A finger pushes this small piece upwards to let water out of a compressor's bowl. The water then leaves through it, into the open or a 4 mm bore tube.

Datum is the face on which the closing spring stands; up is positive. The spring is 5 mm outside and 4 mm inside, and presses with 4.3 N, or 5.6 N when open. The valve pin comes down from above. Its 3.4 mm shoulder must land on your piece at 7.5 mm, and its M2.5 x 0.45 end reaches down to 3.7 mm.

All this sits in a 5.3 mm bore whose end, 6.2 mm across, is 1.5 mm above the datum when shut. Your piece must stop there when pushed. Water arrives in that bore, round the spring. The finger's push is at most 14 N to open. Make 50,000 a year, and let the assembler hold it while the pin is tightened.

Water and a fine thread suggest brass: C360 bar, turned, drilled, slotted and nickel plated, 14 mm long in all.

A 6 mm collar, 2 mm thick, does three jobs. The spring stands on it, it meets the end of the bore after 1.5 mm, and a collet can grip it during assembly. Above it a 3.7 mm socket fits inside the spring and meets the pin's shoulder at 7.5 mm. Its wall round the M2.5 thread is 0.6 mm, enough for a few newtons.

The pin closes the top of the socket, so water needs a way in from the side. A 1.5 mm hole crosses the socket 2 mm above the collar. It stays clear of the pin's tip, which ends 0.95 mm higher. From there a bore of about 2 mm leads down and out. The lower end is a 4.8 mm barb, which grips a 4 mm tube.

A plain lower end fails to drain into the open. The fingertip that pushes it covers the whole 2.05 mm hole in the 3.4 mm end, while the collar shuts the bore above. So the lower end has a slot sawn right across, 1 mm wide and 2 mm deep, and water escapes beside the finger; the 1 mm of full 4.8 mm barb above the slot stays whole and still seals the tube.

CAD program (FreeCAD, mm):

```python
"""Drain barb. Screwed on the pin; it carries the spring, and the water leaves through its window and bore."""

import FreeCAD as App
import Part
from FreeCAD import Vector

M25 = (2.5, 0.45)
BARB_D = 4.8
BARB_L = 6.5
PIN_THREAD = 3.8
SOCKET_D = 3.7
SOCKET_L = 7.5
BARB_WINDOW_Z = 2
BARB_SLOT_W = 1  # lets the water out beside the fingertip
BARB_SLOT_H = 2  # ends where the barb reaches its full diameter


def barb_profile():
    barb, socket = BARB_D / 2, SOCKET_D / 2
    return [(barb - 0.7, -BARB_L), (barb, 2 - BARB_L), (barb, -3.5), (barb - 0.5, -3.5), (barb - 0.5, -2), (barb + 0.6, -2), (barb + 0.6, 0), (socket, 0), (socket, SOCKET_L)]


bore = (M25[0] - M25[1]) / 2
points = [(bore, -BARB_L), *barb_profile(), (bore, SOCKET_L), (bore, -BARB_L)]
profile = Part.Face(Part.makePolygon([Vector(x, 0, z) for x, z in points]))
part = profile.revolve(Vector(0, 0, 0), Vector(0, 0, 1), 360)

thread = Part.makeCylinder(M25[0] / 2, PIN_THREAD + 1, Vector(0, 0, SOCKET_L), Vector(0, 0, -1))
window = Part.makeCylinder(1.5 / 2, 2 * SOCKET_D, Vector(-SOCKET_D, 0, BARB_WINDOW_Z), Vector(1, 0, 0))
slot = Part.makeBox(2 * BARB_D, BARB_SLOT_W, 2 * BARB_SLOT_H, Vector(-BARB_D, -BARB_SLOT_W / 2, -BARB_L - BARB_SLOT_H))

result = part.cut(thread).cut(window).cut(slot)
Part.show(result)
```
